The bridge is driven by a cross shaft, and this is its outer piece on the gearbox side. All its neighbours have 30 mm bores. Measured from its inner end:

- tube coupling, keyed, up to 65 mm
- flanged ball bearings at 95 to 135 and 375 to 415 mm
- rack pinion, keyed, 283 to 333 mm, with its teeth on the last 30 mm
- hollow gearbox shaft, keyed, 447 to 615 mm
- encoder collar, 616 to 654 mm

The gearbox puts in 245 N m. Normally half leaves at the pinion and half at the coupling. If the bridge jams on this side, the pinion takes it all, which is 8.1 kN on the rack, or 12 kN at the motor's peak.

Our lathe takes 500 mm at most. The shaft turns slowly, in damp air. 30 a year.

The piece must be about 655 mm long, which is more than the lathe takes. Since every neighbour has the same bore, it needs no steps. I saw it from bright 42CrMo4 bar, bought quenched and tempered, mill the key seats, and grind it to 29.96 mm so that everything slides on. Bare steel would rust in the damp air and hold its neighbours fast, so it is greased all over before they go on.

There are three key seats, each 8 mm wide and 4 mm deep. Those at 35 and 308 mm are 45 mm long, for coupling and pinion. The one at 545 mm is 100 mm long, because all the torque enters there.

At a key seat I count on only 26 mm of shaft. Full torque then gives 71 MPa in shear. The bad case is a jam: 8.6 kN of tooth force between the bearings bends the shaft to about 280 MPa at the pinion, roughly 300 MPa combined. C45 bar would stand that. But a jam at the motor's peak gives about 450 MPa and could bend it, as drawn C45 of this size yields from about 430 MPa. So the bar is 42CrMo4, quenched and tempered, which yields at 750 MPa and stands the peak too.

The part in build123d (millimetres):

```python
"""Drive stub, from 42CrMo4 bar, quenched and tempered."""

from build123d import *

TRACK_X = 1750
TRACK_W = 180
TROUGH_T = 12
RACK_W = 30
PINION_HUB = 20
SIDE_RACK_Y = TRACK_W / 2 - TROUGH_T - RACK_W / 2
GROUND_UNDER = 0.04
SHAFT_D = 30
STUB_X = 1495
DRIVE_STUB_L = 655
PINION_X = TRACK_X + SIDE_RACK_Y - RACK_W / 2 - PINION_HUB
STUB_KEYS, KEY_L = (35, PINION_X + 25 - STUB_X), 45
GEARBOX_X = 1970
GEARBOX_W = 140
GEARBOX_KEY, GEARBOX_KEY_L = GEARBOX_X + GEARBOX_W / 2 - STUB_X, 100
KEYS = {30: (8, 7, 4), 32: (10, 8, 5), 42: (12, 8, 5), 45: (14, 9, 5.5), 50: (14, 9, 5.5), 55: (16, 10, 6), 60: (12, 8, 5), 82: (14, 9, 5.5)}


def half_section(outside, inside=(), edge=1.0):
    """The face that is revolved about Z. Steps rise from z = 0 as (diameter, length), or (from, to, length) for a cone; square outer corners are chamfered."""

    def side(steps):
        z, points = 0, []
        for *diameters, length in steps:
            points += [(diameters[0] / 2, z), (diameters[-1] / 2, z + length)]
            z += length
        return points

    outer = side(outside)
    inner = side(inside or [(0, outer[-1][1])])
    loop = [Vector(r, z) for r, z in outer + inner[::-1]]
    loop = [p for p, before in zip(loop, loop[-1:] + loop) if (p - before).length > 1e-6]
    corners = []
    for before, p, after in zip(loop[-1:] + loop, loop, loop[1:] + loop[:1]):
        come, go = p - before, after - p
        if edge and p.X > 0 and come.normalized().cross(go.normalized()).Z > 0.99:
            size = min(edge, come.length * 0.3, go.length * 0.3)
            corners += [p - come.normalized() * size, p + go.normalized() * size]
        else:
            corners.append(p)
    return Face(Wire.make_polygon([(p.X, 0, p.Y) for p in corners]))


def key_seat(d, middle, length):
    """A round-ended key seat on the +x side of the open shaft."""
    width, _, depth = KEYS[d]
    seat = Solid.extrude(Face(Wire([Edge.make_line((0, -width / 2, -(straight := (length - width) / 2)), (0, -width / 2, straight)),
                                    Edge.make_three_point_arc((0, -width / 2, straight), (0, 0, length / 2), (0, width / 2, straight)),
                                    Edge.make_line((0, width / 2, straight), (0, width / 2, -straight)),
                                    Edge.make_three_point_arc((0, width / 2, -straight), (0, 0, -length / 2), (0, -width / 2, -straight))])), (depth + 1, 0, 0))
    add(seat.moved(Pos(d / 2 - depth, 0, middle)), mode=Mode.SUBTRACT)


length = DRIVE_STUB_L
keys = [*((z, KEY_L) for z in STUB_KEYS), (GEARBOX_KEY, GEARBOX_KEY_L)]

with BuildPart() as shaft:
    revolve(half_section([(SHAFT_D - GROUND_UNDER, length)], edge=0.5), Axis.Z)
    for middle, key_length in keys:
        key_seat(SHAFT_D, middle, key_length)

result = shaft.part
```
